- Seals the piston of a hand-pumped jack against the cylinder wall.
- Cylinder: honed, 45 mm bore, with one 1 mm hole near the top that the seal passes at the end of the stroke.
- Piston, measured from its shoulder toward the oil: the shoulder is 44.9 mm in diameter; a seat of 36.9 mm runs for 3 mm; then a groove of 33.5 mm root runs to 9.5 mm; a 35.5 mm bead follows.
- A 33 x 5 mm nitrile O-ring lies in that groove. It is put in last, over the bead, and must not touch the cylinder.
- Pressure: 67 MPa at rating, 74 MPa at most, from the groove's side.
- Stroke 145 mm, in hydraulic oil.
- One per jack: 3,000 yearly.

Rubber running on the wall would be nibbled by the 1 mm hole, so a harder ring does the running and the O-ring only spreads it. The cup is PA6, turned and parted from tube.

Its section is an L. The heel, 3 mm thick with a 37 mm bore, sits on the piston's seat and rests against the shoulder, which leaves only 0.05 mm of radial gap behind it. The lip is 1.5 mm thick and reaches 6 mm toward the oil, round the O-ring. Between the 42 mm lip and the 33.5 mm groove there is 4.25 mm for a 5 mm cord. That 15% squeeze keeps the lip on the wall before pressure builds up, and the oil then adds to it.

The lip is chamfered inside to let the O-ring in, and outside to enter the cylinder. The heel's bore is chamfered to find its seat.

The part in CadQuery (millimetres):

```python
"""Piston cup. The lip's tip, toward the oil, is at z = 0; the heel's back, at z = 9, rests against the piston's shoulder."""

import cadquery as cq

BORE = 45
CUP_BORE, CUP_H, CUP_HEEL, CUP_LIP = 37, 9, 3, 1.5
CUP = [(BORE - 0.8, 0), (BORE, 0.6), (BORE, CUP_H)]
CUP_IN = [(BORE - 2 * CUP_LIP + 0.8, 0), (BORE - 2 * CUP_LIP, 1), (BORE - 2 * CUP_LIP, CUP_H - CUP_HEEL), (CUP_BORE, CUP_H - CUP_HEEL),
          (CUP_BORE, CUP_H - 0.5), (CUP_BORE + 1, CUP_H)]

result = (
    cq.Workplane("XZ")
    .polyline([(d / 2, z) for d, z in CUP + CUP_IN[::-1]])
    .close()
    .revolve(360, (0, 0, 0), (0, 1, 0))
)
```
